Body of a self-sealing gas coupling on a helium vessel. Datum: the face of the vessel's boss, outward positive.

- Boss: 27 mm across; counterbore 22.7 H8 to -5 mm, mouth 23.7 mm; thread 7/8-20 UNEF from -5 to -16 mm. O-ring 20 × 1.5. Seating torque 70 Nm.
- Gas line: 1-20 UNEF nut, up to 47 Nm, with this body held by a wrench. It needs a spout 17.5 mm across and 5 mm long, beyond a flat face where it bottoms over a gasket 20.2 × 17 × 2.
- Valve, loaded from the vessel side: front flush with the spout's tip at 37.5 mm; 11.2 mm plug, then a 30° half-angle cone to 12 mm and a 13 mm rubber ring. Travel 7 mm.
- Valve guide: disc 16.9 × 3 mm, inner face at -9.5 mm, held by a DIN 472 circlip 17 × 1.
- Passage at least 50 mm²; 27.5 bar gauge.
- 6,000 a year.

The wrench needs flats and everything else is round, so the body is turned from 1-1/8 inch hexagon bar in free-cutting steel and zinc plated. A 6 mm length of hexagon is kept.

The tail carries the 7/8-20 thread, a 20.4 mm neck that squeezes the O-ring by 23%, and a 22.66 mm pilot that centres it. A 27 mm collar stops on the boss.

Inside, an 11.5 mm throat opens through a 30° cone into a 15.5 mm chamber. Round the 13 mm ring that leaves 56 mm². The 17 mm socket is 1 mm deeper than the guide needs, so the guide can be held down while the circlip goes in. Socket, seat and throat are bored in one chucking to keep the valve true.

The gasket's groove, 22 mm outside and 1.6 mm deep, gives 20% squeeze. It leaves only 1 mm of wall at the spout's root; hoop stress there is 2.75 × 16.5 / 2 = 23 MPa.

CAD program (CadQuery, mm):

```python
"""Coupling body."""

from math import cos, radians, tan
import cadquery as cq

INCH = 25.4
TAIL_D, TAIL_L = 7 / 8 * INCH, 13  # 7/8-20 UNEF
GLAND_DEPTH = 1.15
GLAND_W = 2.15
GLAND_D = 22.7
PILOT_D, PILOT_L = GLAND_D - 0.04, 2.5  # centres the O-ring and keeps it deep in the gland
NECK_D, NECK_Z = GLAND_D - 2 * GLAND_DEPTH, -PILOT_L - GLAND_W
COLLAR_D, COLLAR_L, HEX_AF, HEX_L = 27, 4.5, 9 / 8 * INCH, 6
HEX_CORNERS, HEX_BEVEL = HEX_AF / cos(radians(30)), 0.8
NOSE_D, NOSE_Z = INCH, COLLAR_L + HEX_L
RELIEF_D, RELIEF_W = 23.6, 2.15  # the nose's thread ends in a groove
THREAD_CHAMFER, EDGE = 0.8, 0.3
FACE_Z, SPOUT_D = 32.5, 17.5  # spout, gasket and throat are to be gauged on a female half
STROKE = 5
TIP_Z = FACE_Z + STROKE
RECESS_D, RECESS_DEPTH = 22, 1.6  # the gasket's groove round the spout
RECESS_Z = FACE_Z - RECESS_DEPTH
THROAT_D, THROAT_L, SEAT_ANGLE, CHAMBER_D = 11.5, 1.2, 30, 15.5  # the seat is bored to Ra 0.8
SEAT_Z = TIP_Z - THROAT_L
SOCKET_D, CLIP_Z = 17, 2.5 - TAIL_L
CLIP_D = 17.8
CLIP_T = 1
CLIP_GROOVE_W = 1.1
GUIDE_Z = CLIP_Z + CLIP_T
GUIDE_T = 3
SOCKET_Z = GUIDE_Z + GUIDE_T + 1  # room to hold the guide down while the circlip goes in


def seat_run(d):
    """Length of the valve's cone from the throat out to diameter d."""
    return (d - THROAT_D) / 2 / tan(radians(SEAT_ANGLE))


def half_section(*corners):
    """Outline to revolve about z, from corners given as (diameter, z)."""
    return cq.Workplane("XZ").polyline([(d / 2, z) for d, z in corners]).close()


root = 2 * THREAD_CHAMFER
hexagon = (
    cq.Workplane("XY", origin=(0, 0, COLLAR_L))
    .polygon(6, HEX_CORNERS)
    .extrude(HEX_L)
    .intersect(
        half_section((0, COLLAR_L), (HEX_AF - EDGE, COLLAR_L), (HEX_CORNERS + EDGE, COLLAR_L + HEX_BEVEL),
                     (HEX_CORNERS + EDGE, NOSE_Z - HEX_BEVEL), (HEX_AF - EDGE, NOSE_Z), (0, NOSE_Z)).revolve()
    )
)

# Tail, O-ring neck, pilot and collar
tail = half_section((0, -TAIL_L), (TAIL_D - root, -TAIL_L), (TAIL_D, THREAD_CHAMFER - TAIL_L), (TAIL_D, NECK_Z),
                    (NECK_D, NECK_Z), (NECK_D, -PILOT_L), (PILOT_D, -PILOT_L), (PILOT_D, 0),
                    (COLLAR_D, 0), (COLLAR_D, COLLAR_L), (0, COLLAR_L)).revolve()

# Nose, 1-20 UNEF, with the gasket's groove and the spout
nose = half_section((0, NOSE_Z), (RELIEF_D, NOSE_Z), (RELIEF_D, NOSE_Z + RELIEF_W), (NOSE_D, NOSE_Z + RELIEF_W),
                    (NOSE_D, FACE_Z - THREAD_CHAMFER), (NOSE_D - root, FACE_Z), (RECESS_D, FACE_Z), (RECESS_D, RECESS_Z),
                    (SPOUT_D, RECESS_Z), (SPOUT_D, TIP_Z - 2 * EDGE), (SPOUT_D - 2 * EDGE, TIP_Z), (0, TIP_Z)).revolve()

# Guide socket, chamber, seat and throat
bore = half_section((0, -TAIL_L), (SOCKET_D + 2 * EDGE, -TAIL_L), (SOCKET_D, EDGE - TAIL_L), (SOCKET_D, SOCKET_Z),
                    (CHAMBER_D, SOCKET_Z), (CHAMBER_D, SEAT_Z - seat_run(CHAMBER_D)), (THROAT_D, SEAT_Z),
                    (THROAT_D, TIP_Z), (0, TIP_Z)).revolve()
clip_groove = cq.Workplane("XY", origin=(0, 0, CLIP_Z)).circle(CLIP_D / 2).extrude(CLIP_GROOVE_W)

result = hexagon.union(tail).union(nose).cut(bore).cut(clip_groove)
```
